A six-rotor camera aircraft needs a cover for the electronics on its hub; 100 a year. Heights count from the hub plate's upper face, radii from its centre.

- It is cemented to a flat ring of 85 mm inner and 101 mm outer radius, whose top is at 4 mm.
- Twelve screw heads, 5.7 mm across and 1.65 mm high, stand on the plate at 102.6 mm radius; the ring has flats, 98.5 mm from the centre, to clear them.
- Under it are a flight controller, 33 x 46 mm, centred, reaching 21 mm high, and two modules, 30 x 20 mm, centred at 59 mm radius and 10 mm high.
- One module has 2.4 GHz aerials that stay under the cover and must work through it.
- A mast's foot comes within 107.8 mm of the centre. The receiver on the mast hangs over the cover's rear, 88 mm up; the cover must lift 30 mm and leave forwards.
- It sees propeller wash, sun and dust, but no rain, and is in full view.

The aerials rule out metal and carbon. ABS sheet, 1.5 mm thick, passes radio, cements well and takes paint. At 100 a year, vacuum forming over one raised tool is enough, so every wall must draw off upward: the lip leans 5 degrees, the recess wall 17 and the central boss about 4. Forming thins the sheet, most of all in the recess, whose surface is about 2.1 times its opening: the wall there comes out at about 0.7 mm on average, not the 1.5 mm drawn. That is enough for a cover that bears only propeller wash.

A flat flange rests on the ring, and the lip outside it has an inner radius of 102 mm, leaving 1 mm for fitting. The lip ends 2.3 mm above the hub plate, which is 0.65 mm above the screw heads. Its outer radius of 103.8 mm stays 4 mm clear of the mast's foot.

From the flange a spherical shoulder rises to a ring-shaped recess round the boss. The recess is the lowest part of the crown; its underside, 25.5 mm above the plate, clears the flight controller by about 5 mm. The top is at 43.5 mm, so a 30 mm lift still passes under the receiver.

The part in build123d (millimetres):

```python
"""Dome. z = 0 lies 12 mm below the hub plate's upper face (TOP_Z)."""

import math
from build123d import *

PLATE = 2
CLAMP_H = 10
TOP_Z = CLAMP_H + PLATE
DOME_WALL, DOME_RIM_R, DOME_FOOT_R, DOME_LIP = 1.5, 103.5, 94.5, 3.2
RECESS_R, RECESS_EDGE_Z, RECESS_FLOOR_R, RECESS_FLOOR_Z = 47, 53.5, 42.5, 39
BOSS_R, BOSS_FOOT_R, BOSS_EDGE_Z, BOSS_TOP_Z = 28.5, 29.5, 52, 55.5
RING_H = 4
DOME_FLANGE_Z = TOP_Z + RING_H + DOME_WALL
SIDES = (-1, 1)


def dome_section(inset, bottom):
    """Half of the dome's section down to a height; inset by the wall, it is the room inside."""
    crown = lambda r, sag: (r * r + sag * sag) / (2 * sag)
    rise = RECESS_EDGE_Z - DOME_FLANGE_Z
    below = (DOME_FOOT_R**2 - RECESS_R**2 - rise**2) / (2 * rise)  # the shoulder is part of a sphere
    draft = math.tan(math.radians(5))
    with BuildSketch() as section:
        with BuildLine():
            RadiusArc((-BOSS_R, BOSS_EDGE_Z), (BOSS_R, BOSS_EDGE_Z), crown(BOSS_R, BOSS_TOP_Z - BOSS_EDGE_Z))
            for s in SIDES:
                Polyline((s * BOSS_R, BOSS_EDGE_Z), (s * BOSS_FOOT_R, RECESS_FLOOR_Z), (s * RECESS_FLOOR_R, RECESS_FLOOR_Z), (s * RECESS_R, RECESS_EDGE_Z))
                RadiusArc((s * RECESS_R, RECESS_EDGE_Z), (s * DOME_FOOT_R, DOME_FLANGE_Z), s * math.hypot(DOME_FOOT_R, below))
                Polyline((s * DOME_FOOT_R, DOME_FLANGE_Z), (s * DOME_RIM_R, DOME_FLANGE_Z), (s * (DOME_RIM_R + 40 * draft), DOME_FLANGE_Z - 40))
            Line(*[(s * (DOME_RIM_R + 40 * draft), DOME_FLANGE_Z - 40) for s in SIDES])
        make_face()
        for r, radius in ((BOSS_R, 3.5), (BOSS_FOOT_R, 2), (RECESS_FLOOR_R, 2), (RECESS_R, 2.5), (DOME_FOOT_R, 2), (DOME_RIM_R, 2.5)):
            fillet(section.vertices().filter_by(lambda v: abs(abs(v.X) - r) < 1e-4), radius)
        if inset:
            offset(amount=-inset)
        with Locations((0, bottom)):
            Rectangle(2 * DOME_RIM_R, 2 * BOSS_TOP_Z, align=Align.MIN, mode=Mode.INTERSECT)
    return Plane.XZ * section.sketch


rim = DOME_FLANGE_Z - DOME_LIP
with BuildPart() as dome:
    revolve(dome_section(0, rim), Axis.Z)
    revolve(dome_section(DOME_WALL, rim - 1), Axis.Z, mode=Mode.SUBTRACT)

result = dome.part
```
